Round the cores and winding of a hand-held transformer goes a wall that carries 1.5 kA at 40 to 70 kHz between two end discs and holds liquid resin while it sets; 150 are wanted yearly. From the front face of the front disc, that disc is 80.5 mm in diameter and 4.76 mm thick and is brazed in, while the rear disc, also 80.5 mm, is 6.35 mm thick, begins at 85 mm and must be removable until potting, with six M3 threads in its rim at half its thickness, 52° apart from 50° to 310° as counted from the right. A water tube inside reaches 39.4 mm from the axis, and plastic ribs outside leave a bore of 83.4 mm; they end before 80 mm, and behind them the bore is 88 mm, with room for screw heads.

Between 39.4 mm inside and 41.7 mm outside there is room only for a thin wall, so the sleeve is sawn from copper tube, 83 mm outside with a 1.5 mm wall. It is 92 mm long.

Both ends are bored on a lathe to 80.6 mm. The front seat is 4.76 mm deep and gives the disc a shoulder and 0.1 mm play for the braze. The rear seat is 8 mm deep and starts 1 mm in front of the rear disc, so that disc finds its own position and the sleeve's length need not be exact.

The seats leave 1.2 mm of wall, still over three times the 0.33 mm depth that the current uses at 40 kHz. Six 3.4 mm holes are drilled in a jig for the M3 screws, which pull the sleeve and the rear disc into contact.

The model, in CadQuery:

```python
"""Sleeve; z runs to the rear, and z0 is the rear disc's front face, 85 mm behind the front disc's front face."""

import cadquery as cq

M3_CLEAR = 3.4
PLATE_X, FRONT_T, CAP_X, REAR_T, SLEEVE_END = 26, 4.76, 111, 6.35, 118
SLEEVE_D = 83
SLEEVE_WALL = 1.5
SLEEVE_SEAT_D = 80.6
SLEEVE_SEAT_L = 8
CAP_SCREW_ANGLES = range(50, 311, 52)


def cap_screws(d):
    """Places round the rear disc's rim, at a diameter; z0 is that disc's front face."""
    return [
        cq.Location((0, 0, 0), (0, 0, 1), a) * cq.Location((d / 2, 0, REAR_T / 2), (0, 1, 0), 90)
        for a in CAP_SCREW_ANGLES
    ]


sleeve = (
    cq.Workplane("XY", origin=(0, 0, PLATE_X - CAP_X))
    .circle(SLEEVE_D / 2)
    .circle(SLEEVE_D / 2 - SLEEVE_WALL)
    .extrude(SLEEVE_END - PLATE_X)
    .faces("<Z").workplane()
    .circle(SLEEVE_SEAT_D / 2).cutBlind(-FRONT_T)
    .faces(">Z").workplane()
    .circle(SLEEVE_SEAT_D / 2).cutBlind(-SLEEVE_SEAT_L)
)

for place in cap_screws(SLEEVE_D):
    screw = cq.Workplane(cq.Plane(place)).circle(M3_CLEAR / 2).extrude(-2 * SLEEVE_WALL)
    sleeve = sleeve.cut(screw)

result = sleeve
```
